- Hard fill that locks terminals, control tabs and lid to the housing of a power module.
- Datum: the cold surface of the soft gel beneath. At the curing heat of 130 °C the gel stands 1 mm higher, and in service it needs that room again.
- Housing: 64.6 × 17 mm room; a ledge 3 mm up narrows it to 15.8 mm. At one end a shelf 4.4 mm long, which carries the control tabs, fills the room's width from 0.5 to 3 mm up. The lid's seam is 8.3 mm up and must stay clean.
- Three copper straps, 10 × 1 mm, each with a 2.5 mm hole 4 mm up.
- Two control tabs with solder lugs from 3 to 5 mm up.
- Lid, set in while the fill is wet: rib tips 5.5 mm up, round screw wells 8.1 mm across with bottoms 5.7 mm up, the outer two 40 mm apart.
- Terminal torque 3 N m.
- Quantity: 100,000 a year.

I choose a filled epoxy, degassed, poured on the gel while that is hot and cured with the lid in place. Its underside therefore sets 1 mm above the cold gel, which leaves the room that the gel needs.

The top is at 7 mm. That buries the solder lugs by 2 mm, runs through the strap holes with cover above them, and lets the ribs dip 1.5 mm and the wells 1.3 mm. It also stays 1.3 mm below the seam, before the lid displaces a little.

Below the ledge the cap is 2 mm thick and about 0.5 mm wider on each long side than the mouth, so it can't be drawn out even if the bond lets go.

Torque reaches it through the lid's wells. 3 N m over 40 mm is 75 N, on 8.1 × 1.3 mm, or about 7 MPa, which I would confirm by test.

The model, in FreeCAD:

```python
"""Epoxy cap. The hard fill: it locks straps, tabs and lid to the housing.

z is up from the module's heat sink; the cold surface of the gel is at z = 12.
"""

import FreeCAD as App
import Part
from FreeCAD import Vector
from math import cos, radians, sin, tan

DRAFT = 0.5
PLAY, STACK_PLAY = 0.1, 0.3  # at one moulded face; where several tolerances add up


def drafted(size, rise):
    """The size across two drafted faces, so much higher up."""
    return size - 2 * rise * tan(radians(DRAFT))


HOLE_PITCH = 80
PLATE_T = 3
SEAM_Z = 20.3
ROOM_L, ROOM_W, ROOM_R = 64.6, 17, 0.8
LEDGE_Z, MOUTH_W = 15, 15.8  # the epoxy keys under this ledge
SHELF_L, SHELF_T = 4.4, 2.5  # level with the ledge; carries the control tabs
GEL_Z, SWELL_GAP, EPOXY_Z = 12, 1, 19
POLE_PITCH, POLE_FROM_HOLE = 20, 15.5
POLE_X = [HOLE_PITCH / 2 - POLE_FROM_HOLE - i * POLE_PITCH for i in range(3)]
POLES = [App.Placement(Vector(x, 0, 0), App.Rotation(Vector(0, 0, 1), turn))
         for x, turn in zip(POLE_X, (180, 0, 0))]
BETWEEN_X = [x - POLE_PITCH / 2 for x in POLE_X[:2]]
STRAP_W, STRAP_T = 10, 1
STRAP_TOP_Z, STRAP_Y = 30, -6.1
FOOT_W, NECK_Z = 7, 12.5  # narrower below here, to keep clear of the chips
NECK = [(STRAP_W / 2, NECK_Z + (STRAP_W - FOOT_W) / 2), (FOOT_W / 2, NECK_Z)]
ANCHOR_D, ANCHOR_Z = 2.5, 16  # the epoxy runs through this hole
NUT_H = 4.7
PLINTH_Z = STRAP_TOP_Z - STRAP_T  # terminal seats
POCKET_Z = PLINTH_Z - NUT_H - PLAY
WELL_D, WELL_Z, CUP_WALL = 5.6, 19, 1.3  # room for the screw's tip
RIB_X, RIB_T, RIB_Z, RIB_LEAD = -23.5, 1.2, 17.5, 0.6  # ribs that locate the lid and set in the epoxy
TAB_W, TAB_T = 2.8, 0.8
TAB_FROM_POLE, GATE_TAB_Y, CATHODE_TAB_Y = 15, 6.85, 2.95
TAB_X = POLE_X[2] - TAB_FROM_POLE
TAB_SLOTS = [(TAB_X, GATE_TAB_Y), (TAB_X, CATHODE_TAB_Y)]
SHOULDER_X, LUG_X, LUG_H = 2.6, 4, 2
LUG_L, LUG_ANGLE, LUG_BEND_R = 4.5, 35, 1.2  # turns the solder joint away from wall and shelf
LUG_WAY = Vector(cos(radians(LUG_ANGLE)), -sin(radians(LUG_ANGLE)), 0)
LUG_TIP = Vector(LUG_X, 0, 0) + LUG_WAY * LUG_L


def section(length, width, radius, rise, z):
    """A rounded rectangle at height z, drafted over the rise."""
    r = drafted(2 * radius, rise) / 2
    x = drafted(length, rise) / 2 - r
    y = drafted(width, rise) / 2 - r
    corners = []
    for cx, cy, start in ((x, y, 0), (-x, y, 90), (-x, -y, 180), (x, -y, 270)):
        corners.append([Vector(cx + r * cos(radians(start + a)), cy + r * sin(radians(start + a)), z)
                        for a in (0, 45, 90)])
    edges = []
    for i, corner in enumerate(corners):
        edges.append(Part.Arc(*corner).toShape())
        edges.append(Part.LineSegment(corner[2], corners[(i + 1) % 4][0]).toShape())
    return Part.Wire(edges)


def make_fill():
    """The epoxy between gel and brim, as the housing shapes it."""
    bottom_z = GEL_Z + SWELL_GAP
    room = Part.makeLoft([
        section(ROOM_L, ROOM_W, ROOM_R, bottom_z - PLATE_T, bottom_z),
        section(ROOM_L, ROOM_W, ROOM_R, LEDGE_Z - PLATE_T, LEDGE_Z)], True, True)
    shelf = Part.makeBox(SHELF_L, ROOM_W, SHELF_T, Vector(-ROOM_L / 2, -ROOM_W / 2, LEDGE_Z - SHELF_T))
    mouth_l = drafted(ROOM_L, LEDGE_Z - PLATE_T)
    mouth = Part.makeLoft([
        section(mouth_l, MOUTH_W, ROOM_R, 0, LEDGE_Z),
        section(mouth_l, MOUTH_W, ROOM_R, LEDGE_Z - EPOXY_Z, EPOXY_Z)], True, True)
    return room.cut(shelf).fuse(mouth)


def make_rib(length, width, x):
    """A rib of the lid, wider towards the top, with a lead at both ends of its foot."""
    height = SEAM_Z - RIB_Z
    top_l, top_w = drafted(length, -height), drafted(width, -height)
    rib = Part.makeWedge(-length / 2, 0, -width / 2, -top_w / 2, -top_l / 2,
                         length / 2, height, width / 2, top_w / 2, top_l / 2)
    rib.Placement = App.Placement(Vector(x, 0, RIB_Z), App.Rotation(Vector(1, 0, 0), 90))
    ends = [e for e in rib.Edges
            if abs(e.CenterOfMass.z - RIB_Z) < 1e-4 and abs(e.Length - RIB_T) < 1e-4]
    return rib.makeChamfer(RIB_LEAD, ends)


def make_well():
    """The closed end of a cup for nut and screw."""
    top_d = WELL_D + 2 * CUP_WALL
    height = POCKET_Z - WELL_Z
    return Part.makeCone(drafted(top_d, height) / 2, top_d / 2, height, Vector(0, 0, WELL_Z - CUP_WALL))


def make_power_terminal():
    """The upright leg of a strap, from the gel to the top of the epoxy."""
    side = [(FOOT_W / 2, GEL_Z), *reversed(NECK), (STRAP_W / 2, EPOXY_Z)]
    outline = side + [(-x, z) for x, z in reversed(side)]
    points = [Vector(x, STRAP_Y - STRAP_T / 2, z) for x, z in outline]
    leg = Part.Face(Part.makePolygon(points + points[:1])).extrude(Vector(0, STRAP_T, 0))
    anchor = Part.makeCylinder(ANCHOR_D / 2, 3 * STRAP_T, Vector(0, STRAP_Y - 1.5 * STRAP_T, ANCHOR_Z),
                               Vector(0, 1, 0))
    return leg.cut(anchor)


def make_control_tab():
    """A control tab from the ledge to the top of the epoxy."""
    tab = Part.makeBox(SHOULDER_X + TAB_W / 2, TAB_T, EPOXY_Z - LEDGE_Z,
                       Vector(-TAB_W / 2, -TAB_T / 2, LEDGE_Z))
    # Solder lug
    bend_r = LUG_BEND_R + TAB_T / 2
    centre = Vector(LUG_X - bend_r * tan(radians(LUG_ANGLE / 2)), -bend_r, 0)

    def on_bend(radius, angle):
        return centre + Vector(sin(radians(angle)), cos(radians(angle)), 0) * radius

    outer = [on_bend(LUG_BEND_R + TAB_T, a) for a in (0, LUG_ANGLE / 2, LUG_ANGLE)]
    inner = [on_bend(LUG_BEND_R, a) for a in (LUG_ANGLE, LUG_ANGLE / 2, 0)]
    across = Vector(-LUG_WAY.y, LUG_WAY.x, 0) * (TAB_T / 2)
    root_a, root_b = Vector(0, TAB_T / 2, 0), Vector(0, -TAB_T / 2, 0)
    tip_a, tip_b = LUG_TIP + across, LUG_TIP - across
    outline = Part.Wire([
        Part.LineSegment(root_a, outer[0]).toShape(),
        Part.Arc(*outer).toShape(),
        Part.LineSegment(outer[2], tip_a).toShape(),
        Part.LineSegment(tip_a, tip_b).toShape(),
        Part.LineSegment(tip_b, inner[0]).toShape(),
        Part.Arc(*inner).toShape(),
        Part.LineSegment(inner[2], root_b).toShape(),
        Part.LineSegment(root_b, root_a).toShape()])
    lug = Part.Face(outline).extrude(Vector(0, 0, LUG_H))
    lug.translate(Vector(0, 0, LEDGE_Z))
    return tab.fuse(lug).removeSplitter()


# It also flows round the two control leads
cap = make_fill()
# Ribs that stand in the housing's mouth
for x in (RIB_X, *BETWEEN_X):
    cap = cap.cut(make_rib(RIB_T, MOUTH_W - PLAY, x))
cap = cap.cut(make_rib(SHELF_L, RIB_T, STACK_PLAY - ROOM_L / 2 + SHELF_L / 2))
well, terminal, tab = make_well(), make_power_terminal(), make_control_tab()
for pole in POLES:
    cap = cap.cut(well.transformed(pole.toMatrix()))
    cap = cap.cut(terminal.transformed(pole.toMatrix()))
for x, y in TAB_SLOTS:
    cap = cap.cut(tab.translated(Vector(x, y, 0)))

result = cap.removeSplitter()
Part.show(result)
```
